A survey drone has lamps in its belly and top covers. This part is the window in front of each lamp, and it also holds the lamp module.

- Datum: the cover's inner face. The hole is 16.2 mm in diameter, through a wall 2.0 mm thick on top and 3.4 mm at the belly.
- It is fitted from inside the cover.
- The lamp module behind it is 18 mm in diameter, 8 mm long and weighs 3.5 g. A 5 mm square LED stands 1.2 mm above its face and shines in a 60° cone.
- The light must leave unobstructed, and rain must not get past.
- Outdoors, -20 to +50 °C.
- 60,000 a year.

The part has to be clear, tough and tight in two wall thicknesses, so I mould it in polycarbonate as one round piece.

A 16 mm spigot enters the 16.2 mm hole and leaves room for adhesive. Behind it a 21 mm flange, 1.6 mm thick, gives a glue ring against the cover. The flange's back gives a second ring for the 18 mm module, so no bracket is needed.

The outer face is crowned to 4.8 mm above the seat, which puts its middle proud of both walls and lets water run off. The back is hollowed to leave a window about 2 mm thick. This stops 3 mm in front of the LED, and the 60° cone passes inside the hollow's 12.6 mm edge. The gate sits on the flange, out of the light.

The model, in build123d:

```python
"""Lamp lens."""

from build123d import *

LAMP_D = 16


def spun(profile, at=Plane.XY, mode=Mode.ADD):
    """Revolves a profile of (diameter, height) about the plane's normal."""
    with BuildPart() as body:
        with BuildSketch(Plane.XZ):
            Polygon(*[(d / 2, z) for d, z in profile], align=None)
        revolve(axis=Axis.Z)
    add(at * body.part, mode=mode)


with BuildPart() as lens:
    spun([(0, 4.8), (7, 4.6), (13, 4), (LAMP_D - 0.1, 3.2), (LAMP_D, 0), (21, 0), (21, -1.6), (13.4, -1.6), (12.6, 2), (0, 2.6)])

result = lens.part
```
